A plough's coulter is a knife that cuts the furrow wall ahead of the body. You are designing the bar that holds it, 500 a year.

The bar is clamped flat against the beam's land side, leaning 21 degrees so that its lower end is forward. Two bolts hold it, and they touch its edges about 28 mm above and below the beam's axis, measured along the bar. The clamp will be made to suit your section.

The knife is 7.9 mm thick, stands parallel to the beam's side and is welded to the bar's lower end. Its outer face must be 44.8 mm out from the beam's side, and its top about 154 mm below the beam's axis along the bar. It reaches 319 mm further down. The soil pushes back with up to 1.65 kN, at worst on the knife's tip. The driver should be able to lower the knife by 40 mm.

The knife has to stand further out than the bar, so the bar is bent near its foot. I take S355 flat bar, 41.3 × 15.9 mm, with the wide side along the travel, where the load is. The tip load acts about 440 mm below the lower bolt and gives 0.73 kN·m, or roughly 160 MPa, under half of yield.

The upper 175 mm are straight, to lie flat on the beam and slide in the clamp. The top stands 73 mm above the beam's axis, so the knife can go down 45 mm before the bar leaves the upper bolt.

Below that the bar bends outward by 40 degrees on a 36 mm radius and runs on for 38 mm. This moves its end 33 mm sideways, which brings the knife's outer face to the place asked for. The end is cut square; the knife's top edge is bevelled to meet it. One bend and two cuts make the piece, and it is painted after welding.

CAD program (FreeCAD, mm):

```python
"""Coulter shank. The origin is the middle of the bar's top end, 73 mm above the beam's axis along the bar; x runs down the bar, y away from the beam."""

import math

import FreeCAD as App
import Part
from FreeCAD import Vector

COULTER_W = 41.275
COULTER_T = 15.875
COULTER = [175, (40, 36), 38]


def centre_line(steps):
    """A bent bar's axis: a straight, an (angle, radius) bend and a straight, from the origin along x, turning toward y."""
    shank, (angle, radius), tail = steps
    a = math.radians(angle)

    def on_bend(t):
        return Vector(shank + radius * math.sin(t), radius * (1 - math.cos(t)), 0)

    start = on_bend(0)
    end = on_bend(a)
    tip = end + Vector(tail * math.cos(a), tail * math.sin(a), 0)
    return Part.Wire([
        Part.LineSegment(Vector(0, 0, 0), start).toShape(),
        Part.Arc(start, on_bend(a / 2), end).toShape(),
        Part.LineSegment(end, tip).toShape(),
    ])


depth = COULTER_T
width = COULTER_W

line = centre_line(COULTER)
section = Part.makePolygon([
    Vector(0, -depth / 2, -width / 2),
    Vector(0, depth / 2, -width / 2),
    Vector(0, depth / 2, width / 2),
    Vector(0, -depth / 2, width / 2),
    Vector(0, -depth / 2, -width / 2),
])
result = line.makePipeShell([section], True, False).removeSplitter()
Part.show(result)
```
